A robot's turntable must turn a little more than half a turn each way before it is stopped. A loose block on a fixed bar makes that possible: a lug under the turntable pushes it against a buffer at either end. Design the block.

Datum: the bar's axis, level, 191 mm from the turning axis.

- The bar is 25 mm in diameter and lies in a slot 46 mm wide and 229 mm long, whose ends hold it and whose floor is 21 mm below the datum.
- The buffer faces stand 62.7 mm either side of the bar's middle.
- The lug is of ductile iron and spans radii of 183 to 210 mm. It is 40 mm wide at the bar's 191 mm, and each side leans in by 2° toward its outer end, so that it meets the block squarely at the stop. Its underside passes 23 mm above the datum; the turntable is 48 mm above it.
- The stop must act 2° past the half turn.
- Worst load: 126 kN along the bar, once, in a run-away. The block must slide freely afterwards.
- Dust and splashed water reach it.
- 1,000 a year.

The length follows from the geometry. At 2° past the half turn the lug's middle is 191 × sin 2° = 6.7 mm beyond the bar's middle. Half the lug adds 20 mm, which leaves 62.7 − 26.7 = 36 mm for the block.

It is 35 mm wide and 55 high. Its top stands 34.2 mm above the bar's axis, so it overlaps the lug by 11.2 mm and clears the turntable by 13.8. A 25.2 mm bore slides on the bar.

The section round the bore is 35 × 55 − 499 = 1,426 mm², which 126 kN loads with 88 MPa. The lug's contact, about 11.2 × 25.5 mm, sees some 440 MPa, so I take heat-treated 42CrMo4. The lug's ductile iron yields at 250 to 420 MPa, depending on its grade, so its edge will dent in a run-away and must be checked afterwards.

The push comes well above the bar and tips the block. Its middle is 28.6 mm up, which makes 126 kN × 28.6 mm = 3.6 kN m. The foot is drawn 0.2 mm over the slot's floor, but the bore's play lets the leading edge sink by only 0.1 mm, so the bar must hold the block. The bar's ends, 229 mm apart, answer with 15.7 kN each. At the block's near face, 141 mm from the slot's far end, that bends the bar with 2.2 kN m, or some 1,450 MPa.

It gets worse as the steel tube behind the buffer folds up. At 126 kN it must give by 32 mm to take the run-away's 4.0 kJ, and the block's near face is then 173 mm from the slot's far end. The lug has turned further too, and pushes with its corner, at first some 17 mm beside the bar and by then 12, which still adds 1.5 kN m across the first moment. Together they make 3.9 kN m and bend the bar with 2.95, or some 1,920 MPa. Heat-treated 42CrMo4 of this size yields at about 750, and even aged maraging steel at about 1,900.

I know no other shape of block that surely cures that. A deeper foot wouldn't help: the bar gives more on its long side, and so lifts the tipped block off the floor. A lower block would still be pushed at least 23 mm above the bar, which takes off a fifth at most. A foot 56 mm long, under an upper part of only 16, would reach 20 mm under the lug and could be held down by it. But it would lift the turntable with some 3.6 kN m / 56 mm = 64 kN, and the brief doesn't say whether the turntable's bearing stands that.

So a run-away bends the bar, and the block may jam on it: it misses the need to slide freely afterwards, and within this brief I can't cure that. The lead engineer must choose. Either the bar counts as a part that is spent in a run-away, like the tube, and the need is given up; or the bar grows to about 35 mm, which brings 1,920 MPa down to 700, and block, buffers, tubes and the base's slot are drawn anew round it.

As long as the bar is 25 mm thick, the service instructions must call for a new one after every run-away, before the turntable runs again. The block's bore must be checked then too: its mouths press on the bar hardest as the tube begins to fold, when the two moments make 4.2 kN m. That is up to 6 × 4.2 kN m / (25 mm × (36 mm)²) = 780 MPa, about what the block's own steel bears, so they may bruise. A drop test must show that the block still stops the lug while the bar bends, that the bent bar can be got out, and that the block then slides freely on a new one. A plain block can be sawn from flat bar and drilled once, then blackened. Blackening alone doesn't stop rust where water splashes, so block and bar are oiled when they are fitted and at each service.

The part in build123d (millimetres):

```python
"""Stop dog. The origin is the middle of its underside; the bar's axis runs along y, 20.8 mm above it."""

import math
from typing import NamedTuple
from build123d import *

X = Vector(1, 0, 0)
Y = Vector(0, 1, 0)


def facing(origin, out, across=None):
    """A plane through origin whose normal is out."""
    return Plane(origin, across or (Y if abs(out.X) > 0.9 else X), out)


PITCH = {3: 0.5, 4: 0.7, 5: 0.8, 6: 1, 8: 1.25, 10: 1.5, 12: 1.75, 16: 2, 20: 2.5}
TAP_DRILL = {3: 2.5, 4: 3.3, 5: 4.2, 6: 5, 8: 6.8, 10: 8.5, 12: 10.2, 16: 14}


class Holes(NamedTuple):
    """Like holes in a face. kind: drill, tap or ream. sink: diameter and height of a counterbore that ends on the face. fine: a fine thread's pitch.
    point: the drill's angle."""
    face: Plane
    spots: list
    d: float
    depth: float
    kind: str = "drill"
    through: bool = False
    sink: tuple = ()
    fine: float = 0
    point: float = 140

    @property
    def core(self):
        """The drill's diameter."""
        return self.d - self.fine if self.fine else TAP_DRILL[self.d] if self.kind == "tap" else round(self.d - 0.2, 1) if self.kind == "ream" else round(self.d, 2)

    @property
    def drilled(self):
        return self.depth if self.through else self.depth + {"drill": 0, "ream": 1.5, "tap": 2.5 * PITCH.get(self.d, 0)}[self.kind]


BASE_TOP = 222
DOG_LONG = 36
DOG_WIDE = 35
DOG_HIGH = 55
DOG_PLAY = 0.2
BAR_D = 25
BAR_Z = 202
SLOT_DEEP = 41
DOG_BORE = Holes(facing((0, DOG_LONG / 2, BAR_Z - BASE_TOP + SLOT_DEEP - DOG_PLAY), Y), [(0, 0)], BAR_D + DOG_PLAY, DOG_LONG, through=True)


def outline(corners):
    """A flat face through corners (x, y) or (x, y, radius)."""
    ends = []
    for before, corner, after in zip([corners[-1], *corners], corners, [*corners[1:], corners[0]]):
        at, r = Vector(*corner[:2]), corner[2] if len(corner) > 2 else 0
        u, v = (Vector(*before[:2]) - at).normalized(), (Vector(*after[:2]) - at).normalized()
        half = math.radians(u.get_angle(v)) / 2
        ends.append((at + u * r / math.tan(half), at + (u + v).normalized() * (r / math.sin(half) - r), at + v * r / math.tan(half)) if r else (at,))
    edges = []
    for here, there in zip(ends, [*ends[1:], ends[0]]):
        if len(here) > 1:
            edges.append(Edge.make_three_point_arc(*here))
        if (there[0] - here[-1]).length > 1e-4:
            edges.append(Edge.make_line(here[-1], there[0]))
    face = Face(Wire(edges))
    return face if face.normal_at().Z > 0 else outline(corners[::-1])


def spun(profile, plane=Plane.XY):
    """A profile of (radius, height[, fillet]) turned about the plane's normal."""
    return Solid.revolve(plane * (Plane.XZ * outline(profile)), 360, Axis(plane.origin, plane.z_dir))


def drill(*groups):
    """Cuts groups of holes in the piece being built."""
    for h in groups:
        r, core = h.d / 2, h.core / 2
        mouth = [(0, h.sink[1]), (h.sink[0] / 2, h.sink[1]), (h.sink[0] / 2, 0)] if h.sink else [(0, 0)]
        step = [(core, -h.depth), (core, -h.drilled)] if core < r else []
        floor = [(0, -h.depth)] if h.through else [*step, (0, -h.drilled - core / math.tan(math.radians(h.point / 2)))]
        cutter = spun([*mouth, (r, 0), (r, -h.depth), *floor])
        add([h.face.location * Pos(u, v) * cutter for u, v in h.spots], mode=Mode.SUBTRACT)


with BuildPart() as dog:
    Box(DOG_WIDE, DOG_LONG, DOG_HIGH, align=(Align.CENTER, Align.CENTER, Align.MIN))
    drill(DOG_BORE)

result = dog.part
```
